The outer half of a walker's motor wheel: it carries the tyre and turns round a fixed stator. Measure from the wheel's middle plane, outboard positive.

- Tyre: bore 146 mm, seat from -18 to 18. Beyond each side of the seat it leaves room for a flange up to 152 mm across.
- Magnet ring: 132 mm outside, from -7 to 8.5, bonded in and located endways.
- Bearing 6002 (32 mm outside, 9 wide) from 8.5 to 17.5. Its outer ring turns.
- Stator winding: 112 mm across, reaching out to 11. It stands still.
- A cover closes the inboard side at -18, with a 132 mm spigot 4.5 mm long, an O-ring on it, and six M3 screws on a 139 mm circle.

The wheel carries 500 N and 8 N m at peak. Rain and puddles must stay out. We build 100 wheels a year.

Tyre seat, magnet bore and bearing seat must run true to each other, so the shell is one turned piece. Aluminium 6061-T6 keeps it light, and the closed outer face needs no seal.

A 132.04 mm bore takes the magnets, with 0.02 mm all round for the bond, and runs on to the mouth for the cover's spigot. A 3 mm shoulder at 8.5 stops the ring. The rim is 7 mm thick; that leaves 2 mm on each side of the M3 threads.

The bearing presses into a 31.98 mm seat inside a 40 mm boss, because its outer ring turns under the load. Round the boss, a recess down to 17.5 clears the winding by 6.5 mm and leaves a 3.5 mm face. A 152 mm flange outboard keeps the tyre from walking off. A chamfer at the mouth leads in ring, spigot and O-ring.

CAD program (OpenSCAD, mm):

```openscad
// Hub shell.

$fn = 96;

HUB_BEARING = [15, 20.4, 32, 9];
RIM_D = 146;
FLANGE_D = 152;
RIM_HALF = 18;
HUB_HALF = 21;
RING_D = 132;
RING_Z = [-7, 8.5];
RING_SHOULDER = 126;
OUTER_BEARING_Z = 8.5;
BOSS_D = 40;
COVER_SCREWS = 6;
COVER_PCD = 139;
eps = 0.01;

BEARING_FLOOR = OUTER_BEARING_Z + HUB_BEARING[3];
SEAT_R = HUB_BEARING[2] / 2 - 0.01;  // N7 seats, as the outer rings turn
SHELL_OUTSIDE = [
    [0, HUB_HALF + 0.5], [25, HUB_HALF + 0.5], [25.5, HUB_HALF],
    [62, HUB_HALF], [62.7, HUB_HALF - 0.7], [FLANGE_D / 2 - 0.5, HUB_HALF - 0.7],
    [FLANGE_D / 2, HUB_HALF - 1.2], [FLANGE_D / 2, RIM_HALF], [RIM_D / 2, RIM_HALF],
    [RIM_D / 2, 1 - RIM_HALF], [RIM_D / 2 - 1, -RIM_HALF]
];
SHELL_INSIDE = [
    [RING_D / 2 + 0.8, -RIM_HALF], [RING_D / 2 + 0.02, 1.5 - RIM_HALF],
    [RING_D / 2 + 0.02, RING_Z[1]], [SEAT_R + 0.5, OUTER_BEARING_Z],
    [SEAT_R, OUTER_BEARING_Z + 0.5], [SEAT_R, BEARING_FLOOR], [13, BEARING_FLOOR],
    [13, BEARING_FLOOR + 0.7], [0, BEARING_FLOOR + 0.7]
];
SHELL_RECESS = [RING_SHOULDER, RIM_HALF - 0.5];

// A blind tapped hole that starts at the origin and runs up along z.
module tapped_hole(d, pitch, depth) {
    core = d - pitch;  // diameter and depth of the drilled hole
    core_depth = depth + 3 * pitch;
    rotate_extrude()
        polygon([
            [0, -eps], [d / 2, -eps], [d / 2, depth], [core / 2, depth],
            [core / 2, core_depth], [0, core_depth + 0.3 * core]
        ]);
}

module shell_section() {
    difference() {
        polygon(concat(SHELL_OUTSIDE, SHELL_INSIDE));
        // room for the coil ends
        translate([BOSS_D / 2, RING_Z[1] - eps])
            square([(SHELL_RECESS[0] - BOSS_D) / 2, SHELL_RECESS[1] - RING_Z[1] + eps]);
    }
}

difference() {
    rotate_extrude($fn = 360) shell_section();
    for (k = [0 : COVER_SCREWS - 1])
        rotate([0, 0, 360 * k / COVER_SCREWS])
            translate([COVER_PCD / 2, 0, -RIM_HALF])
                tapped_hole(d = 3, pitch = 0.5, depth = 9);
}
```
